We need the fixed pivot shaft for a hand shear's swinging arm. Take the front face of the beam's web as zero. The web is 9 mm thick with a 34 mm bore. In front sits a housing with a 25 mm bore, 40 mm long, then a 6 mm washer and two M16 nuts, 23 mm together. Behind, a cover with a 34.5 mm bore reaches from the web to 17.25 mm, the arm's 25 mm bush runs from there to 35.25 mm, and a keyed sliding washer from there to 59.25. A spring cap with a 17 mm bore spans 129 to 143 mm, followed by two more M16 nuts; it may be drawn 8 mm forward. The shaft carries 11.6 kN of pull, 9 kN across at the bush when the arm is pulled against its stop, and 49 N m from washer to housing through 8 × 7 × 22 keys. Oiled daily; 1,000 a year.

Everything stacks on one axis, so the shaft is a single C45 turning, 241 mm long, with an induction-hardened, ground journal for the bush.

A collar 33.96 mm across and 16 long fills the web's bore and bears on the housing. The front seat is 39 mm long, 1 mm short of the housing, so the nuts can draw the collar tight. The 24.96 mm journal ends at 118 mm, which leaves the cap room for its 8 mm of travel.

The weakest section in tension is the 13 mm relief beside each thread: 11,600 N over 133 mm² is 87 MPa. Bending at the undercut behind the collar is 9,000 N × 10 mm, about 63 MPa. The undercut in front of the collar has it harder: with no help from the web, 9,000 N × 26 mm makes about 165 MPa, and the pull adds 25 MPa. Even normalized C45 yields only above 300 MPa, so it holds. The undercuts, 24.4 mm across and 2 wide, let the grinding wheel run out, and 0.5 mm radii ease the corners.

Two keyseats 4 mm deep, one under the housing and one under the sliding washer, pass the torque. Centre holes at both ends carry the shaft for turning and grinding.

CAD program (CadQuery, mm):

```python
"""Shaft."""

from math import radians, tan
import cadquery as cq

M16 = 16
RELIEF_D, RELIEF_W, ROOT_R = 13, 4, 0.5  # reliefs of the M16 threads
GAP = 0.15
BEAM_WALL = 10
SPOT = 0.5
WEB_Y = -2  # the web's rear face, 2 mm in front of the lower blade's edge
UPPER_T = 9.6
ARM_T = 20
REBATE = 5
PAD = 1
ARM_FRONT = GAP + UPPER_T - REBATE
ARM_BACK = ARM_FRONT + ARM_T
HOUSING_L = 40
BORE, PLAY, COLLAR_D, COLLAR_T = 25, 0.04, 34, 16  # the collar is seated in the web
UNDERCUT_D, UNDERCUT_W = 24.4, 2
KEY_W = 8
KEY_H = 7
KEY_L = 22
KEYSEAT = 4
RECESS = 0.5
THRUST_L = 24
HOUSING_Y = WEB_Y - BEAM_WALL + SPOT
THRUST_Y = ARM_BACK - PAD
SEAT_L, FRONT_L = HOUSING_L - 1, 71  # the shaft, from the collar's front face
JOURNAL_L, REAR_L = 118, 170  # its rear end
KEYS = (-SEAT_L / 2, THRUST_Y - HOUSING_Y + THRUST_L / 2 + RECESS)  # they keep shaft and thrust washer from turning
CENTRE_D = 5  # centre holes


def edge_at(edge, d, z):
    return abs(edge.radius() - d / 2) < 1e-3 and abs(edge.Center().z - z) < 1e-3


def threaded_end(shoulder, tip):
    """Half the section of an M16 end: relief, thread and chamfer."""
    way, r, root = (1 if tip > shoulder else -1), M16 / 2, RELIEF_D / 2
    return [(root, shoulder), (root, shoulder + way * RELIEF_W), (r, shoulder + way * RELIEF_W), (r, tip - way * (r - root)), (root, tip)]


def side(collar, shoulder, tip):
    way, r, cut = (1 if tip > shoulder else -1), (BORE - PLAY) / 2, UNDERCUT_D / 2
    return [((COLLAR_D - PLAY) / 2, collar), (cut, collar), (cut, collar + way * (UNDERCUT_W - ROOT_R)), (r, collar + way * UNDERCUT_W),
            (r, shoulder - way), (r - 1, shoulder), *threaded_end(shoulder, tip), (CENTRE_D / 2, tip), (0, tip - way * CENTRE_D / 2 / tan(radians(30)))]


undercuts = [(UNDERCUT_D, z) for z in (0, COLLAR_T)]
reliefs = [(RELIEF_D, z) for z in (-SEAT_L - RELIEF_W, -SEAT_L, JOURNAL_L, JOURNAL_L + RELIEF_W)]

shaft = (
    cq.Workplane("XZ")
    .polyline(side(0, -SEAT_L, -FRONT_L)[::-1] + side(COLLAR_T, JOURNAL_L, REAR_L))
    .close()
    .revolve(360, (0, 0, 0), (0, 1, 0))
    .edges("%CIRCLE")
    .filter(lambda e: any(edge_at(e, d, z) for d, z in undercuts + reliefs))
    .fillet(ROOT_R)
)

parallel_keys = (
    cq.Workplane("YZ", origin=(BORE / 2 - KEYSEAT, 0, 0))
    .pushPoints([(0, z) for z in KEYS])
    .slot2D(KEY_L, KEY_W, 90)
    .extrude(KEY_H)
)

result = shaft.cut(parallel_keys)
```
